Elbow and rear forearm of a 50 kg-payload robot. Datum: elbow axis; x forward, y along it, z up.

1. Reducer, y −85: body 200, flange 238, 28 M8 on 220. Peak 3,500 Nm, in oil.
2. Its motor, y 60: pilot 110, four M8 on 145.
3. Forearm line: z 180.
4. Wrist drive, from behind at x −71: M8 at (y, z from that line) (−42, 68), (−62, −66), (83, 0), (−24, −72); 76 mm spigot at x 7 to 24. Dry.
5. Wrist, x 510: spigot 112 × 4; 20 M8 on 152, in diagonal groups of five, 11° apart.
6. Hose rail, z 272: M6 at x 48 and 290, y ±28.
7. Conduit bracket, y −91, z 150: M8 at x 241 and 269.
8. Cable clamps: M6 at z 180 ±28.5, x 215, y 94, and 180 ±24.75, x 10, y 99.
9. Stop: 152 from the axis, 18.5° above forward, y −112.
10. 1,500 yearly. Weight loads the shoulder.
11. Protective earth: M6 on bare metal, x 120, y 96, z 168.

Weight here loads the shoulder, so the housing is A356 aluminium. It needs an oil room at the elbow and a separate dry room along the forearm. Sand cores form both, with walls of about 9 mm along the forearm. The barrel is thicker: 28 mm round the reducer, whose screws need it as far as y −62, and up to 33 mm behind, where it is spare weight on the shoulder. As far as y 0 that weight stays: the pattern parts there, and must not be narrower at the parting than at the flange. From y 0 toward the motor the outside tapers from 256 to 220 mm within 12 mm, which leaves 14 to 15 mm round the oil.

A barrel 256 mm across surrounds the reducer's 200 mm body and carries its 238 mm flange on the end face. A hollow web joins it to the forearm, a cone that narrows from 228 to 178 mm. Flats on its sides and top trim it further, and ribs on the top carry the hose rail.

A bulkhead 17 mm thick holds the 76 mm seat, so the wrist drive is centred well inside and not only by its screws. The rear opening follows the three belts, which lets the drive slide in complete.

The 254 mm cut that clears the reducer's flange also enters the forearm's side above the elbow. If the forearm's core kept only 246 mm clear, the cut would open the dry room in a slot about 52 mm long and up to 4 mm wide, from x −45 to 7. So the core keeps clear of a 272 mm circle round the elbow axis from y −100 to −56, which leaves 9 mm of wall. Eight spare threads, six M8 and two M6, also open into this room: at assembly each is shut with a screw, M8 x 12 or M6 x 8, and sealant, and stays so while it is not in use. A screw that does use one takes sealant too, and so do the conduit bracket's two M8, which also run through.

Four pockets behind the nose take the 20 screws, so they are driven from outside. A cast lug with a tapped seat on each flank forms the stop. Faces, bores and threads are machined, then the outside is painted, with the machined seats masked so that the earth screw finds bare metal.

The model, in CadQuery:

```python
"""Arm housing."""

import math
import cadquery as cq

OFFSET = 180
A3_RANGE = (-138, 175)
STOCK, DRAFT = 3, 1.5  # machining stock and draft of the castings
EDGE = 0.5  # lead-in chamfer
PITCH = {6: 1, 8: 1.25}
CLEAR = {8: 9}
X, Y, Z = cq.Vector(1, 0, 0), cq.Vector(0, 1, 0), cq.Vector(0, 0, 1)
CENTRE = ((0, 0),)


def polar(r, angle):
    return r * math.cos(math.radians(angle)), r * math.sin(math.radians(angle))


def ring(circle, count, start=0.0):
    return [polar(circle / 2, start + 360 * k / count) for k in range(count)]


def groups(circle, middles, count, step):
    return [polar(circle / 2, middle + step * (k - (count - 1) / 2)) for middle in middles for k in range(count)]


def box(x0, x1, y0, y1, r=0):
    return [(x0, y0, r), (x1, y0, r), (x1, y1, r), (x0, y1, r)]


def facing(way, x=0, y=0, z=0, turn=0):
    """The plane through a point that looks along an axis. Its x is the piece's x, or its y on a plane that looks along x."""
    across = Y if way.x else X
    c, s = polar(1, turn)
    return cq.Plane((x, y, z), across * c + way.cross(across) * s, way)


def feet(bore):
    """The two feet of a split clamp."""
    half = bore / 2 + 15
    return [(0, half), (0, -half)]


# AC servo motor of A3
SERVO_SQUARE, SERVO_PILOT, SERVO_CIRCLE, SERVO_SCREW = 130, 110, 145, 8
# Two-stage cycloidal reducer of A3
GEAR_FLANGE, GEAR_FLANGE_Z, GEAR_BODY, GEAR_CASE_SPOTS = 238, (30, 55), 200, ring(220, 28, 10)
TRUNK_SET, WRIST_LEADS = 27, 19.5  # the cable set's bundles

LINK_FACE = -140  # both output faces of the link's reducers
A3_STOP_R, A3_LUG, A3_LUG_HALF = 152, sum(A3_RANGE) / 2, 24
ARM_BACK, ARM_FRONT, ARM_CONE, ARM_D, ARM_WALL, ARM_BORE = -71, 510, (228, 420), 178, 9, 100
ARM_ROWS = [(ARM_BACK - 10, 97, 90), (40, 94, 83), (405, 83, 82), (445, 92, 92), (ARM_FRONT + 10, 92, 92)]  # x, half width and height of the flats
BARREL, BARREL_SLIM, BARREL_Y, WEB_Y = 256, 220, (-83, 56), (-70, 50)  # the barrel is slimmer toward the motor
WEB = [(60, -84), (205, 5, 60), (290, 150), (0, 150)]
A3_SEAT, A3_MOTOR_Y, BULKHEAD = LINK_FACE + GEAR_FLANGE_Z[1], 60, (7, 24)
A3_FACE, A3_MOTOR_AT, ARM_LUG = facing(-Y, 0, A3_SEAT), facing(Y, 0, A3_MOTOR_Y), facing(-Y, turn=A3_LUG)
ARM_AXIS = facing(X, 0, 0, OFFSET)
ARM_REAR, ARM_NOSE = facing(-X, ARM_BACK, 0, OFFSET, 180), facing(X, ARM_FRONT, 0, OFFSET)
MOTOR_PLATE_SPOTS = [(42, 68), (62, -66), (-83, 0), (24, -72)]
BELT_SPAN, WRIST_MOTOR_ANGLES = 55, {"A4": 127, "A5": 16, "A6": 233}  # seen from behind
DRIVE_SEAT = 76
ARM_POCKET = (440, 495, 37, 62)  # from, to, half width, floor
ARM_SCREW_SPOTS = groups(152, (45, 135, 225, 315), 5, 11)
RAIL_Z, RAIL_RIBS, RAIL_SPOTS = OFFSET + 92, (48, 130, 195, 290), [(x, y) for x in (48, 290) for y in (-28, 28)]
RAIL_AT = facing(Z, z=RAIL_Z)
BRACKET_AT, BRACKET_SPOTS = facing(-Y, 255, -91, 150), [(-14, 0), (14, 0)]
SPARES_AT, SPARES_SPOTS = facing(-Y, 328, -89, 143), [(-21, 0), (21, 0)]  # on a pad ahead of the bracket
ARM_CLAMPS = [(TRUNK_SET, facing(Y, 215, 94, OFFSET, 180)), (WRIST_LEADS, facing(Y, 10, 99, OFFSET, 180))]
ARM_EARTH_AT = facing(Y, 120, 96, OFFSET - 12)
A3_PORT = facing(Y, 0, BARREL_Y[1] - 1, -82)
WEB_AT, WEB_SPOTS = facing(-Y, 0, WEB_Y[0] - 7), [(146, 100), (150, -6)]
# for a valve box, in line with the web's and the bracket's threads; these, the web's and the spares are shut with screws and sealant while not in use
WEB_LOAD_AT, WEB_LOAD_SPOTS = facing(Y, 0, 77), [(u, -v) for u, v in WEB_SPOTS]
BRACKET_LOAD_AT = facing(Y, 255, 91, 150)
A3_BUFFERS = [
    cq.Plane(ARM_LUG.toWorldCoords((A3_STOP_R + 2, side * A3_LUG_HALF, 112)), Y, ARM_LUG.yDir * side + ARM_LUG.zDir * math.tan(math.radians(DRAFT)))
    for side in (1, -1)
]
ARM_REAR_FACE = box(-118, 118, -90, 112, 12)  # milled for the motor plate
DRIVE_FLANGE = 102


def rounded(corners):
    """Start, middle and end of each corner (x, y, radius) of an outline; a sharp corner has no middle."""
    out = []
    for k, (x, y, *r) in enumerate(corners):
        p = cq.Vector(x, y)
        if not any(r):
            out.append((p, None, p))
            continue
        a, b = ((cq.Vector(*corners[n % len(corners)][:2]) - p).normalized() for n in (k - 1, k + 1))
        half = a.getAngle(b) / 2
        out.append((p + a * (r[0] / math.tan(half)), p + (a + b).normalized() * (r[0] / math.sin(half) - r[0]), p + b * (r[0] / math.tan(half))))
    return out


def outline(corners, at="XY", z=0):
    """A closed wire of lines with rounded corners, at a height over a plane."""
    points = rounded(corners)
    last = points[0][0]
    wire = cq.Workplane(at).workplane(offset=z).moveTo(last.x, last.y)
    for start, middle, end in points:
        if (start - last).Length > 1e-6:
            wire = wire.lineTo(start.x, start.y)
        if middle is not None:
            wire = wire.threePointArc(middle, end)
        last = end
    return wire.close()


def teardrop(x0, r0, x1, r1, at):
    """A wire of two circles on the x axis and their tangents."""
    angle = math.degrees(math.acos((r0 - r1) / (x1 - x0)))
    (u0, v0), (u1, v1) = polar(r0, angle), polar(r1, angle)
    return (
        cq.Workplane(at)
        .moveTo(x0 + u0, v0)
        .threePointArc((x0 - r0, 0), (x0 + u0, -v0))
        .lineTo(x1 + u1, -v1)
        .threePointArc((x1 + r1, 0), (x1 + u1, v1))
        .close()
    )


def spun(profile, at, spots=CENTRE):
    """The solids that a profile of (diameter, z, corner radius) sweeps about a plane's z, one at each spot."""
    one = outline([(d / 2, *rest) for d, *rest in profile], "XZ").revolve(360, (0, 0, 0), (0, 1, 0)).val()
    return cq.Workplane(at).newObject([one.moved(cq.Location(at) * cq.Location((x, y, 0))) for x, y in spots])


def boss(d, z0, z1, at, spots=CENTRE, draft=0):
    """Round bosses or holes from z0 to z1 over a plane."""
    tip = d - 2 * abs(z1 - z0) * math.tan(math.radians(draft))
    return spun([(0, z0), (d, z0), (tip, z1), (0, z1)], at, spots)


def loft(sections):
    return cq.Workplane(obj=cq.Solid.makeLoft([section.val() for section in sections], True))


def inset(corners, by):
    """An anticlockwise outline, moved inward."""
    out = []
    for k, (x, y, *r) in enumerate(corners):
        p = cq.Vector(x, y)
        a = (p - cq.Vector(*corners[k - 1][:2])).normalized()
        b = (cq.Vector(*corners[(k + 1) % len(corners)][:2]) - p).normalized()
        q = p + Z.cross(a + b) * (by / (1 + a.dot(b)))
        out.append((q.x, q.y, max(r[0] - math.copysign(by, a.cross(b).z * by), 1) if any(r) else 0))
    return out


def pad(corners, z0, z1, at, draft=0):
    """A block from z0 to z1 over a plane; with a draft it narrows toward z1."""
    if not draft:
        return outline(corners, at, z0).extrude(z1 - z0)
    tip = inset(corners, abs(z1 - z0) * math.tan(math.radians(draft)))
    return loft([outline(corners, at, z0), outline(tip, at, z1)])


def face(at, d, above=STOCK, spots=CENTRE):
    """Cutter for spot faces; above is the metal that stands over the plane."""
    return boss(d, 0, above, at, spots)


def seat(at, d, depth):
    """Cutter for a bore with a fit and a lead-in chamfer."""
    return spun([(0, 0), (d + 2 * EDGE, 0), (d, -EDGE), (d, -depth), (0, -depth)], at)


def tap(at, d, depth, spots=CENTRE):
    """Cutter for blind tapped holes."""
    drill = round(d - PITCH[d] + 0.01, 1)
    end = depth + 2.5 * PITCH[d]
    return spun([(0, 0), (d, 0), (d, -depth), (drill, -depth), (drill, -end), (0, -end - 0.3 * drill)], at, spots)


def hole(at, d, depth, spots=CENTRE):
    """Cutter for holes that go through a wall."""
    return boss(d, -depth, 0, at, spots)


def arm_tube(wall):
    """The forearm's cone with its flats, or with a wall the room inside it."""
    back, front = (ARM_BACK + 22, ARM_POCKET[0] - 12) if wall else (ARM_BACK - STOCK, ARM_FRONT + STOCK)
    cone = spun([(0, back), (ARM_CONE[0] - 2 * wall, back), (ARM_D - 2 * wall, ARM_CONE[1]), (ARM_D - 2 * wall, front), (0, front)], ARM_AXIS)
    roofs = [[(w - wall, -130), (w - wall, h - wall - 3), (0, h - wall), (wall - w, h - wall - 3), (wall - w, -130)] for _, w, h in ARM_ROWS]
    return cone.intersect(loft([outline(roof, facing(X, row[0], 0, OFFSET)) for roof, row in zip(roofs, ARM_ROWS)]))


def arm_skin():
    web = pad(WEB, 0, -WEB_Y[0], facing(-Y), draft=2).union(pad(WEB, 0, -WEB_Y[1], facing(-Y), draft=2))
    skin = web.faces("<Y or >Y").edges().filter(lambda e: e.Center().x > 100 and e.Center().z < 140).fillet(14)
    skin = skin.union(arm_tube(0))
    skin = skin.union(spun([(0, A3_SEAT - STOCK), (BARREL - 5, A3_SEAT - STOCK), (BARREL, 0), (BARREL_SLIM, 12), (BARREL_SLIM - 3, BARREL_Y[1], 14), (0, BARREL_Y[1])], facing(Y)))
    half = SERVO_SQUARE / 2 + 1
    skin = skin.union(pad(box(-half, half, -half, half, 12), -6, STOCK, A3_MOTOR_AT, draft=3))

    # the A3 stop, with a buffer on each flank
    sections = []
    for back, out, z in ((22, 56, 60), (20, 28, 128)):
        half = A3_LUG_HALF + (112 - z) * math.tan(math.radians(DRAFT))
        sections.append(outline(box(A3_STOP_R - back, A3_STOP_R + out, -half, half, 7), ARM_LUG, z))
    skin = skin.union(loft(sections).faces("<Y").edges().fillet(4))

    # a flat for each drill to start on
    skin = skin.union(boss(22, -36, 0, WEB_AT, WEB_SPOTS, draft=3))
    skin = skin.union(boss(22, -36, 0, WEB_LOAD_AT, WEB_LOAD_SPOTS, draft=3))
    skin = skin.union(boss(22, -10, 0, BRACKET_LOAD_AT, BRACKET_SPOTS, draft=3))
    for x in RAIL_RIBS:
        for y in (-42, 42):
            skin = skin.union(pad(box(x - 13, x + 13, OFFSET + 60, RAIL_Z + STOCK, 4), 0, y, facing(-Y), draft=2))
    skin = skin.union(pad(box(-30, 30, -15, 15, 10), -14, 0, BRACKET_AT, draft=5))
    skin = skin.union(pad(box(-36, 36, -10, 10, 7), -15, 0, SPARES_AT, draft=5))
    for bore, at in ARM_CLAMPS:
        skin = skin.union(boss(26, -18, 2, at, feet(bore), draft=3))
    skin = skin.union(boss(22, -10, 2, ARM_EARTH_AT, draft=3))

    # four screw pockets round the axis
    start, end, half, floor = ARM_POCKET
    for angle in (45, 135, 225, 315):
        way = cq.Vector(0, *polar(1, angle))
        at = cq.Plane(cq.Vector(0, 0, OFFSET) + way * floor, X, way)
        skin = skin.cut(pad(box(start, end, -half - 3, half + 3, 6), 0, 30, at))
    return skin


def arm_room():
    room = arm_tube(ARM_WALL)
    room = room.union(pad(inset(WEB, 14), -WEB_Y[1] + ARM_WALL, -WEB_Y[0] - 18, facing(-Y)))
    room = room.cut(boss(GEAR_BODY + 14, -100, 100, facing(Y)))
    room = room.cut(boss(GEAR_FLANGE + 16 + 2 * ARM_WALL, -100, -56, facing(Y)))  # leaves a wall round the cut that clears the reducer's flange
    room = room.cut(boss(300, *BULKHEAD, ARM_AXIS))
    room = room.cut(pad(box(-28, 28, -13, 13, 10), -24, 0, BRACKET_AT))
    room = room.union(pad(box(-32, 32, -6, 14, 7), -ARM_WALL, -24, SPARES_AT))  # this pad is cored out to the wall's thickness
    for bore, at in ARM_CLAMPS:
        room = room.cut(boss(22, -22, 0, at, feet(bore)))
    room = room.cut(boss(18, -19, 0, ARM_EARTH_AT))
    room = room.union(boss(DRIVE_SEAT - 2 * STOCK, BULKHEAD[0] - 5, BULKHEAD[1] + 5, ARM_AXIS))
    room = room.union(boss(ARM_BORE, 400, ARM_FRONT + 10, ARM_AXIS))
    for angle in WRIST_MOTOR_ANGLES.values():  # the way in for the wrist drive
        at = facing(-X, ARM_BACK + 30, 0, OFFSET, 180 + angle)
        room = room.union(teardrop(0, DRIVE_FLANGE / 2 + 3, BELT_SPAN, 30, at).extrude(36))
    # the A3 gear room
    return room.union(spun([(0, -100), (190, -100), (190, 36, 8), (102, 36, 4), (102, 70), (0, 70)], facing(Y)))


ARM_CUTS = [
    hole(WEB_AT, 8, 27, WEB_SPOTS),
    hole(BRACKET_AT, 8, 24, BRACKET_SPOTS),
    hole(WEB_LOAD_AT, 8, 38, WEB_LOAD_SPOTS),
    hole(BRACKET_LOAD_AT, 8, 17, BRACKET_SPOTS),
    face(A3_FACE, GEAR_FLANGE + 16, above=14),
    seat(A3_FACE, GEAR_BODY, 37),
    tap(A3_FACE, 8, 18, [(x, -y) for x, y in GEAR_CASE_SPOTS]),
    hole(SPARES_AT, 6, ARM_WALL, SPARES_SPOTS),
    face(A3_MOTOR_AT, 186, above=9),
    seat(A3_MOTOR_AT, SERVO_PILOT, 5),
    tap(A3_MOTOR_AT, SERVO_SCREW, 2 * SERVO_SCREW, ring(SERVO_CIRCLE, 4, 45)),
    # Oil port for a DIN 908 plug M12 x 1.5
    face(A3_PORT, 22),
    hole(A3_PORT, 12, 20),
]
for bore, at in ARM_CLAMPS:  # spot faces and tapped holes under a clamp's feet
    ARM_CUTS += [face(at, 28, spots=feet(bore)), tap(at, 6, 13, feet(bore))]
ARM_CUTS += [
    face(ARM_EARTH_AT, 24),
    tap(ARM_EARTH_AT, 6, 11),
    tap(ARM_REAR, 8, 17, MOTOR_PLATE_SPOTS),
    seat(facing(-X, BULKHEAD[0], 0, OFFSET), DRIVE_SEAT, BULKHEAD[1] - BULKHEAD[0]),
    face(ARM_NOSE, 190),
    seat(ARM_NOSE, 112, 5),
    hole(ARM_NOSE, CLEAR[8], ARM_FRONT - ARM_POCKET[1], ARM_SCREW_SPOTS),
    tap(RAIL_AT, 6, 12, RAIL_SPOTS),
    *[tap(at, 6, 11) for at in A3_BUFFERS],
]

arm = arm_skin().cut(arm_room())
arm = arm.cut(pad(ARM_REAR_FACE, 0, 30, ARM_REAR))
arm = arm.cut(pad(box(0, ARM_POCKET[0], -60, 60), 0, 10, RAIL_AT))
for cutter in ARM_CUTS:
    arm = arm.cut(cutter)

result = arm
```
